This part fixes an 80 mm servo motor to its machine and holds the front bearing. Depths run rearward from the mounting face; 30,000 a year.

- Machine: 70 mm pilot bore, 3 mm engagement; four M6 screws on a 90 mm circle, on the diagonals of an 80 mm square.
- Bearing 6204 (20 x 47 x 14), front face at 3 mm. A flat steel ring clamps it from behind, drawn up by three M3 pan-head screws (heads 2.4 mm high) spaced evenly on a 59 mm circle. They enter from the front and may not touch the machine.
- A 20 mm shaft section turns through the front opening. It carries a circlip against the bearing's front face, which turns with it at 1.8 to 3 mm and sweeps a 27 mm circle.
- Frame: front face at 15 mm, bore 73 mm. Four M4 screws come through it at (35, 20.5) mm and its quarter turns, seen from behind with x to the right and y up, tips at 8.1 mm.
- Loads: 584 N radial at the bearing, 236 N axial, 7.16 N m.
- Dust and water jets, except at the shaft gap.

The bearing needs a stiff seat, true to both the machine's bore and the frame's. I die cast the bracket in A380, turn both sides and paint it with the seats masked.

- The pilot is 69.98 mm, the bearing seat 47.02 mm and the rear spigot 72.92 mm.
- The seat ends at 16.85 mm, so the bearing stands 0.15 mm proud and the ring clamps the bearing, not the casting.
- A recess 3 mm deep takes the M3 heads, which end 0.6 mm behind the mounting face.
- Behind the recess, pockets leave a 2.5 mm floor. Three ribs and three screw bosses tie the bearing seat to the rim.
- The M4 threads are blind, so they open no water path at the front. The screws reach 6.9 mm into them.
- The three M3 holes do run through to the motor's inside. The ring stands 0.15 mm off the casting, so sealing its threads would not stop the water: each M3 screw needs sealant under its head.
- The flange is 8 mm thick. Behind it the body narrows to a cross, which leaves room for the M6 heads.
- The shaft opening is 20.6 mm, a gap of 0.3 mm all round.

The model, in CadQuery:

```python
"""Front bracket."""

import math
import cadquery as cq

SIDE = 80
HALF = SIDE / 2
ARM, EDGE_R, CHANNEL_R = 25.5, 2, 6
FRAME_Z = 15
LEAD_IN, PLAY, SPIGOT_PLAY = 0.4, 0.02, 0.08
STOCK = 0.3
FACE_STOCK = 0.8
DRAFT = 1.2
CORE_DRAFT = 3
TAP_DRILL = {2: 1.6, 2.5: 2.05, 3: 2.5, 4: 3.3, 5: 4.2}
PITCH = {2: 0.4, 2.5: 0.45, 3: 0.5, 4: 0.7, 5: 0.8}
CLEARANCE = {2: 2.4, 2.5: 2.9, 3: 3.4, 4: 4.5}
DRILL_POINT = 140
FLANGE_T, FLANGE_R, MOUNT_PCD, MOUNT_D = 8, 7.5, 90, 7
PILOT_D, PILOT_H, RECESS_D, RECESS_Z = 70, 3, 66.6, 3
BOSS_D, BOSS_H, BOSS_R, SHAFT_HOLE_D = 51.4, 2.5, 3, 20.6
RETAINER_PCD, RETAINER_ANGLES = 59, (90, 210, 330)
FRONT_BORE_D = 73
RELIEF_D = 41
RELIEF_Z = 0.5
POCKET_D, POCKET_Z, RIB_W, SCREW_BOSS_D = (52, 69.6), 5.5, 2.5, 6
WEB_CORE, WEB_CORE_D, COVER_LOBE_CORE_D, TIE_CORE_D = (36.4, 14), 3.8, 5, 3.1
NIP = 0.15
FRONT_BEARING = (20, 47, 14, 28.6, 29.2)
FRONT_BEARING_Z = 3
RETAINER_Z = FRONT_BEARING_Z + FRONT_BEARING[2]
HUB_Z = RETAINER_Z - NIP
TIE_LOBE, COVER_LOBE = (35, 20.5), (21, 35)
TIE_THREAD = 8.1


def polar(radius, angle):
    return radius * math.cos(math.radians(angle)), radius * math.sin(math.radians(angle))


def turned(point, angle):
    c, s = polar(1, angle)
    return point[0] * c - point[1] * s, point[0] * s + point[1] * c


def lean(height, angle):
    return height * math.tan(math.radians(angle))


QUARTERS = (0, 90, 180, 270)
TIE_POINTS = [turned(TIE_LOBE, a) for a in QUARTERS]
COVER_POINTS = [turned(COVER_LOBE, a) for a in QUARTERS]
WEB_POINTS = [turned(point, a) for a in QUARTERS for point in (WEB_CORE, WEB_CORE[::-1])]
MOUNT_POINTS = [polar(MOUNT_PCD / 2, 45 + a) for a in QUARTERS]
RETAINER_POINTS = [polar(RETAINER_PCD / 2, a) for a in RETAINER_ANGLES]


def level(z):
    return cq.Workplane("XY", origin=(0, 0, z))


def revolved(points, rounds=()):
    """A solid turned about z, from (radius, z) corners; rounds: (index of a corner, radius)."""
    sketch = cq.Sketch().polygon([*points, points[0]])
    for index, radius in rounds:
        corner = cq.selectors.NearestToPointSelector((*points[index], 0))
        sketch = sketch.reset().vertices(corner).fillet(radius)
    return cq.Workplane("XZ").placeSketch(sketch.reset()).revolve(360, (0, 0, 0), (0, 1, 0))


def at_points(shape, z, points):
    return level(z).pushPoints(points).eachpoint(lambda loc: shape.moved(loc), True)


def drill_depth(size, thread):
    return thread + 2 * PITCH[size]


def tapped_hole(size, thread):
    """Blind tapped hole that runs down from z = 0, with the drill's point."""
    core, depth = TAP_DRILL[size] / 2, drill_depth(size, thread)
    return revolved([(0, 1), (size / 2, 1), (size / 2, -thread), (core, -thread), (core, -depth), (0, -depth - lean(core, 90 - DRILL_POINT / 2))]).val()


def body_section():
    """The cross that the body's pieces share."""
    corners = [turned(point, a) for a in QUARTERS for point in ((HALF, ARM), (ARM, ARM), (ARM, HALF))]
    inner = cq.selectors.BoxSelector((-ARM - 1, -ARM - 1, -1), (ARM + 1, ARM + 1, 1))
    return (
        cq.Sketch()
        .polygon([*corners, corners[0]])
        .vertices(">X or <X or >Y or <Y")
        .fillet(EDGE_R)
        .reset()
        .vertices(inner)
        .fillet(CHANNEL_R)
        .reset()
    )


def ribbed_pockets(inner_d, outer_d, rib_angles, boss_angles, boss_d):
    sketch = cq.Sketch().circle(outer_d / 2).circle(inner_d / 2, mode="s")
    for angles, width in ((rib_angles, RIB_W), (boss_angles, boss_d)):
        for angle in angles:
            sketch = sketch.push([polar(outer_d / 2, angle)]).rect(outer_d, width, angle, mode="s")
    return sketch.reset().vertices().fillet(2).reset()


def front_casting():
    """The front bracket as cast; z = 0 is the finished flange face."""
    top, seat, hole = HUB_Z + STOCK, FRONT_BEARING[1] / 2 - STOCK, SHAFT_HOLE_D / 2 - STOCK
    pilot, spigot, nose = PILOT_D / 2 + STOCK, FRONT_BORE_D / 2 + STOCK, -PILOT_H - STOCK
    flange = cq.Sketch().rect(SIDE, SIDE).vertices().fillet(FLANGE_R).reset()
    body = level(-FACE_STOCK).placeSketch(body_section()).extrude(FRAME_Z + STOCK + FACE_STOCK, taper=DRAFT)
    part = (
        level(-FACE_STOCK)
        .placeSketch(flange)
        .extrude(FLANGE_T + FACE_STOCK, taper=DRAFT)
        .union(body)
        .union(revolved([(0, nose), (pilot, nose), (pilot + 0.1, -FACE_STOCK), (spigot + 0.1, FRAME_Z + STOCK), (spigot, top), (0, top)]))
    )
    # Recess round the bearing boss
    part = part.cut(revolved([(0, nose), (RECESS_D / 2, nose), (RECESS_D / 2 - lean(RECESS_Z - nose, CORE_DRAFT), RECESS_Z), (BOSS_D / 2, RECESS_Z),
                              (BOSS_D / 2 - lean(RECESS_Z + BOSS_H, CORE_DRAFT), -BOSS_H), (0, -BOSS_H)], [(2, 0.6), (3, 0.8), (4, BOSS_R)]))
    # Cored bearing seat and ribbed pockets
    part = part.cut(revolved([(0, -BOSS_H), (hole - 0.2, -BOSS_H), (hole, RELIEF_Z), (RELIEF_D / 2 - 0.2, RELIEF_Z), (RELIEF_D / 2, FRONT_BEARING_Z + STOCK),
                              (seat - 0.5, FRONT_BEARING_Z + STOCK), (seat, top), (0, top)], [(3, 0.8), (5, 0.8)]))
    # The pockets' sketch looks down, with its x axis through the first retainer screw
    screw_angles = [a - RETAINER_ANGLES[0] for a in RETAINER_ANGLES]
    pockets = ribbed_pockets(*POCKET_D, [a + 60 for a in screw_angles], screw_angles, SCREW_BOSS_D)
    down = cq.Plane(origin=(0, 0, top), xDir=(0, 1, 0), normal=(0, 0, -1))
    part = part.cut(cq.Workplane(down).placeSketch(pockets).extrude(top - POCKET_Z, taper=CORE_DRAFT))
    floor = cq.selectors.BoxSelector((-HALF, -HALF, POCKET_Z - 0.01), (HALF, HALF, POCKET_Z + 0.01))
    part = part.edges(floor).fillet(1)
    # Cores that keep the thick corners sound
    blind = [(points, d, RECESS_Z, FRAME_Z + STOCK) for points, d in ((COVER_POINTS, COVER_LOBE_CORE_D), (WEB_POINTS, WEB_CORE_D), (TIE_POINTS, TIE_CORE_D))]
    for points, d, start, end in [(MOUNT_POINTS, MOUNT_D - 0.3, -FACE_STOCK, FLANGE_T), (RETAINER_POINTS, CLEARANCE[3] - 0.2, RECESS_Z, top), *blind]:
        core = cq.Solid.makeCone(d / 2 - lean(end - start, 1.5), d / 2, end - start)
        part = part.cut(at_points(core, start, points))
    return part


pilot, spigot, seat = (PILOT_D - PLAY) / 2, (FRONT_BORE_D - SPIGOT_PLAY) / 2, (FRONT_BEARING[1] + PLAY) / 2
envelope = revolved([(0, -PILOT_H), (pilot - LEAD_IN, -PILOT_H), (pilot, LEAD_IN - PILOT_H), (pilot, 0), (SIDE, 0), (SIDE, FRAME_Z), (spigot, FRAME_Z),
                     (spigot, HUB_Z - LEAD_IN), (spigot - LEAD_IN, HUB_Z), (0, HUB_Z)])
bore = revolved([(0, -PILOT_H), (SHAFT_HOLE_D / 2, -PILOT_H), (SHAFT_HOLE_D / 2, FRONT_BEARING_Z), (seat, FRONT_BEARING_Z), (seat, HUB_Z - LEAD_IN),
                 (seat + LEAD_IN, HUB_Z), (0, HUB_Z)])

result = (
    front_casting()
    .intersect(envelope)
    .cut(bore)
    .copyWorkplane(level(HUB_Z))
    .pushPoints(MOUNT_POINTS)
    .hole(MOUNT_D)
    .pushPoints(RETAINER_POINTS)
    .hole(CLEARANCE[3])
    .cut(at_points(tapped_hole(4, TIE_THREAD), FRAME_Z, TIE_POINTS))
)
```
